The nozzle delivers paint at its tip and passes air to the cap around it. Distances run back from the tip.

- Body: taper at 30° to the axis, 17.4 mm diameter at 13.0, narrowing to 15.8 at 14.4. M9 x 0.75 thread from 18.0 to 27.6. Paint bore 7.0 mm from 29.9.
- Atomising air waits behind that taper. Fan air comes forward ahead of it, inside a 24.2 mm bore, and must spread evenly.
- Air cap: seats on a 30° taper, 8.1 mm at 5.4 to 9.0 at 6.2, and takes atomising air inside it. Behind, its rim has a 17 mm bore and ends at 10.9. Its centre hole is 2.2 mm.
- Needle: 90° cone, closing on 0.8 mm diameter at 1.6. Its stem is 2 mm, thickening to 2.96 between 20.1 and 21.6.

Solvent paint, 0.6 MPa throughout, 80 L/min of air. Fitted with a 13 mm socket. 1,200 a year.

Paint, air and needle all meet here, so the piece is stainless 303, turned from bar. It resists the solvents and needs no coating on its seats.

The 0.8 mm orifice is only 1.6 mm long, which a small drill can manage. The 90° seat is countersunk last and opens into a 3.1 mm bore, 0.55 mm clear of the needle's stem. From 18 mm back the bore is 3.8 mm, where the needle thickens.

Six 1.3 mm holes, 8 mm² in all, carry atomising air from a groove behind the body taper to the face inside the cap's seat. A flange 22.6 mm across and 0.8 mm thick leaves a 0.8 mm ring gap in the body, which spreads the fan air. The 13 mm hexagon sits just ahead of it, inside the cap's rim.

The 6.9 mm tail has a groove with a 5.4 mm root. A 1 mm O-ring there is squeezed 20% and keeps paint out of the air.

CAD program (CadQuery, mm):

```python
"""Nozzle."""

from math import cos, radians, tan
import cadquery as cq


def slope(degrees):
    return tan(radians(degrees))


TIP_X = -19
TAPER = slope(30)
WALL_X = -6
TAPER_D = 17.4
PAINT_BORE = 7
ORIFICE_D, TIP_D = 0.8, 1.4
CONE_X, CONE_D = 5.4, 8.1
ORIFICE_L, THROAT_D, STEM_D, NOZZLE_L, TAIL_D = 1.6, 3.1, 4.2, 32.3, PAINT_BORE - 0.1
THROAT_X = ORIFICE_L + (THROAT_D - ORIFICE_D) / 2  # a 90 degree cone that matches the needle's
HEX_AF, HEX_D, HEX_X = 13, 15, 7.4  # for a 13 mm socket
HEX_CHAMFER = 0.5
BAFFLE_X, BAFFLE_D, TAPER_X, COLLAR_D = 11.7, 22.6, 12.5, 13
AIR_GROOVE_X, AIR_GROOVE_W, AIR_GROOVE_D = 14.3, 1.5, 6
NOZZLE_RELIEF_X, NOZZLE_RELIEF_W, NOZZLE_RELIEF_D = 16.6, 1.5, 7.8
TAIL_GROOVE_X, TAIL_GROOVE_W, TAIL_GROOVE_D = 30.3, 1.3, 5.4
THREAD_D, THREAD_END, THREAD_CHAMFER = 9, 26.4, 0.5
TAIL_CHAMFER = 0.3
BORE_D, BORE_L = 3.8, 14.3
DRILL_POINT = slope(118 / 2)
AIR_HOLES, AIR_HOLE_D, AIR_HOLE_R = 6, 1.3, 3.05
AIR_HOLE_END = AIR_GROOVE_X + 0.4


def turned(outline):
    """Revolves an outline of (x, diameter) about the x axis."""
    points = [(outline[0][0], 0), *[(x, d / 2) for x, d in outline], (outline[-1][0], 0)]
    return cq.Workplane("XY").polyline(points).close().revolve(360, (0, 0, 0), (1, 0, 0))


def taper_d(x):
    return TAPER_D - 2 * (x + TIP_X - WALL_X) * TAPER


nozzle = turned([
    (0, TIP_D), (1.3, TIP_D), (2.8, STEM_D), (CONE_X, STEM_D),
    (CONE_X, CONE_D), (HEX_X, CONE_D + 2 * (HEX_X - CONE_X) * TAPER),
    (HEX_X, HEX_D - 2 * HEX_CHAMFER), (HEX_X + HEX_CHAMFER, HEX_D),
    (BAFFLE_X, HEX_D), (BAFFLE_X, BAFFLE_D), (TAPER_X, BAFFLE_D),
    (TAPER_X, taper_d(TAPER_X)), (AIR_GROOVE_X, taper_d(AIR_GROOVE_X)),
    (AIR_GROOVE_X, AIR_GROOVE_D), (AIR_GROOVE_X + AIR_GROOVE_W, AIR_GROOVE_D),
    (AIR_GROOVE_X + AIR_GROOVE_W, COLLAR_D), (NOZZLE_RELIEF_X, COLLAR_D),
    (NOZZLE_RELIEF_X, NOZZLE_RELIEF_D), (NOZZLE_RELIEF_X + NOZZLE_RELIEF_W, NOZZLE_RELIEF_D),
    (NOZZLE_RELIEF_X + NOZZLE_RELIEF_W, THREAD_D), (THREAD_END - THREAD_CHAMFER, THREAD_D),
    (THREAD_END, THREAD_D - 2 * THREAD_CHAMFER), (THREAD_END, TAIL_D),
    (TAIL_GROOVE_X, TAIL_D), (TAIL_GROOVE_X, TAIL_GROOVE_D),
    (TAIL_GROOVE_X + TAIL_GROOVE_W, TAIL_GROOVE_D), (TAIL_GROOVE_X + TAIL_GROOVE_W, TAIL_D),
    (NOZZLE_L - TAIL_CHAMFER, TAIL_D), (NOZZLE_L, TAIL_D - 2 * TAIL_CHAMFER),
])

# Hexagon, milled on the turned step
waste = (
    cq.Workplane("YZ", origin=(HEX_X, 0, 0))
    .circle(HEX_AF)
    .polygon(6, HEX_AF / cos(radians(30)))
    .extrude(BAFFLE_X - HEX_X)
)
nozzle = nozzle.cut(waste)

# Orifice, needle seat, throat and rear bore
BORE_X = NOZZLE_L - BORE_L
bore = turned([
    (0, ORIFICE_D), (ORIFICE_L, ORIFICE_D), (THROAT_X, THROAT_D),
    (BORE_X - (BORE_D - THROAT_D) / 2 / DRILL_POINT, THROAT_D),
    (BORE_X, BORE_D), (NOZZLE_L, BORE_D),
])
nozzle = nozzle.cut(bore)

# Air holes, from the front shoulder into the air groove
air_hole = (
    cq.Workplane("XY", origin=(0, AIR_HOLE_R, 0))
    .polyline([
        (CONE_X, 0), (CONE_X, AIR_HOLE_D / 2), (AIR_HOLE_END, AIR_HOLE_D / 2),
        (AIR_HOLE_END + AIR_HOLE_D / 2 / DRILL_POINT, 0),
    ])
    .close()
    .revolve(360, (0, 0, 0), (1, 0, 0))
)
for i in range(AIR_HOLES):
    nozzle = nozzle.cut(air_hole.rotate((0, 0, 0), (1, 0, 0), i * 360 / AIR_HOLES))

result = nozzle
```
